Fitters want to see a toothed belt and its upper pulley without opening the hood they run in. Close the hood's sloping rear so that they can.

The opening lies flat at 62 degrees. Measured from the middle of its lower edge, it is 265 mm long up the slope, and the side walls' outer faces stand at ±122.5 mm. M4 threads wait 22 mm and 245 mm up the slope, at ±95 mm across.

The cover keeps out dust and drips of oil, and takes the odd knock from a tool. It comes off for belt changes. The steel hood and the cover see 15 to 40 °C together. One per robot, 150 a year.

Polycarbonate is clear and takes a knock that would break acrylic or glass. A flat sheet is enough, since the opening is flat, so it is routed from sheet and needs no forming. A laser would char and yellow its edges.

The pane is 2 mm thick and 255 x 245 mm: flush with the side walls, and 5 mm short of the slope at each end. Corners have a 4 mm radius, so they do not catch a sleeve.

Polycarbonate grows more than steel. Over the 223 mm between upper and lower screws and 25 K, the difference is 223 x 25 x 0.000053 = 0.3 mm. The four holes are 4.5 mm for M4, which allows 0.5 mm between a pair, so the pane does not bow or pull at its screws, as long as they are only nipped up and let it slide. Tightened hard, they would grip it and it would bow. A nylon patch on their threads keeps them from working loose; they go in without thread locker, which can crack polycarbonate.

The part in CadQuery (millimetres):

```python
"""Hood pane."""

from math import radians, sin
import cadquery as cq

CLEAR = {3: 3.4, 4: 4.5, 5: 5.5, 6: 6.6, 8: 9}
CROSS_W = 245
HOOD_H = 234
HOOD_SLOPE = 62
SLOPE_L = HOOD_H / sin(radians(HOOD_SLOPE))
PANE_T = 2
PANE_SCREWS = [(x, y) for x in (22, SLOPE_L - 20) for y in (-95, 95)]

pane = (
    cq.Workplane("XY")
    .center(SLOPE_L / 2, 0)
    .rect(SLOPE_L - 10, CROSS_W)
    .extrude(PANE_T)
    .edges("|Z")
    .fillet(4)
)
screw_holes = cq.Workplane("XY").pushPoints(PANE_SCREWS).circle(CLEAR[4] / 2).extrude(PANE_T)

result = pane.cut(screw_holes)
```
